In a forearm prosthesis, the end of the stump sits in a rigid cup. Distances run toward the elbow from the flat plate on which the cup stands.

- A 9 mm stem comes through the plate and ends 3.85 mm behind it. An M6 bolt in the stem pulls a washer, 40 mm across and 4 mm thick, against the cup with up to 3.3 kN. The washer must never rest on the stem in normal use.
- A foam pad, 44 mm across and 6 mm thick, lies on the washer. The stump's end, about 40 mm across, rests on the pad and must be held sideways, with up to 90 N at the cup's edge.
- Four flexible panels surround the cup. Their inner faces are 24.5 mm from the axis for the first 2.7 mm, 28.4 mm at 8 mm and 28.5 mm at 22 mm. Straps press them inward, and the cup must stop them after a few degrees.
- It touches skin and sweat. 5,000 are needed a year.

The cup is squeezed by a bolt for years and pushed sideways by the stump, so it should be stiff and creep little. Glass-filled nylon suits that, and injection moulding gives the round form in one shot, drawn along the axis and parted at the rim.

The floor is 4 mm thick. It stands 0.15 mm proud of the stem's end, so the washer clamps plastic and not metal. Over the washer's ring, 3.3 kN makes only 2.8 MPa.

The wall is also 4 mm, and rises 22 mm to a rim 54.4 mm across. That leaves 1.3 mm to the panels at rest, so the rim stops them soon after the straps draw them in. A chamfer 7 mm long and 5 mm deep keeps the front corner clear of the panels' roots.

Inside, the floor is 41.2 mm across, but the 1 mm radius in its corner leaves a flat of only 40.04 mm for the washer. The washer's front edge must therefore be broken by 0.3 mm, or it rides on that radius when it sits off centre. The mouth is 46.4 mm across for the stump. Both edges of the rim are rounded to 0.8 mm for the skin.

CAD program (OpenSCAD, mm):

```openscad
// Cuff cup, along x with its mouth toward -x. The plate on which it stands is at x = -10.8.

$fn = 180;

DRAFT = 1;
PLAY = 0.2;
PLATE_T = 3;
STEM_D = 9;
SPACER_T = 5.3;
WASHER_D = 40;  // it lies on the cup's floor, with the bolt's head flush in it
WASHER_T = 4;
BASE_X = -PLATE_T - SPACER_T;
BASE_T = 2.5;
CUP_R = 27.2;
CUP_RIM = -33;
CUP_T = 4;
CUP_CHAMFER = [7, 5];  // long and deep
CUP_RIM_R = 0.8;
CUP_X = BASE_X - BASE_T;
WASHER_X = CUP_X - CUP_T;

ARC_STEPS = 12;

function unit(v) = v / norm(v);

// The arc of radius r that rounds corner p between its neighbours a and b.
function arc(a, p, b, r) =
    let (
        m = unit(a - p),
        n = unit(b - p),
        half = acos(m * n) / 2,
        centre = p + unit(m + n) * r / sin(half),
        from = p + m * r / tan(half) - centre,
        to = p + n * r / tan(half) - centre,
        sweep = 180 - 2 * half
    )
    [for (i = [0 : ARC_STEPS])
        let (t = i / ARC_STEPS)
        centre + (from * sin((1 - t) * sweep) + to * sin(t * sweep)) / sin(sweep)];

function xy(c) = [c[0], c[1]];

// A polygon through corners [u, v] or [u, v, radius].
module outline(corners) {
    n = len(corners);
    polygon([
        for (i = [0 : n - 1])
            let (c = corners[i])
            each len(c) > 2
                ? arc(xy(corners[(i + n - 1) % n]), xy(c), xy(corners[(i + 1) % n]), c[2])
                : [c]
    ]);
}

// Half of the cup's section, as [radius, x].
module cup_section() {
    lean = (CUP_X - CUP_RIM) * tan(DRAFT);
    long = CUP_CHAMFER[0];
    deep = CUP_CHAMFER[1];
    stem_r = (STEM_D + PLAY) / 2;
    r = CUP_R - CUP_T;
    outline([
        [stem_r, CUP_X],
        [CUP_R - lean - deep, CUP_X],
        [CUP_R - lean, CUP_X - long, 2],
        [CUP_R, CUP_RIM, CUP_RIM_R],
        [r, CUP_RIM, CUP_RIM_R],
        // The washer fills its floor.
        [r - 0.3, WASHER_X - WASHER_T, 2],
        [WASHER_D / 2 + 0.6, WASHER_X, 1],
        [stem_r, WASHER_X]
    ]);
}

module cuff_cup() {
    rotate([0, 90, 0])
        rotate_extrude()
            cup_section();
}

cuff_cup();
```
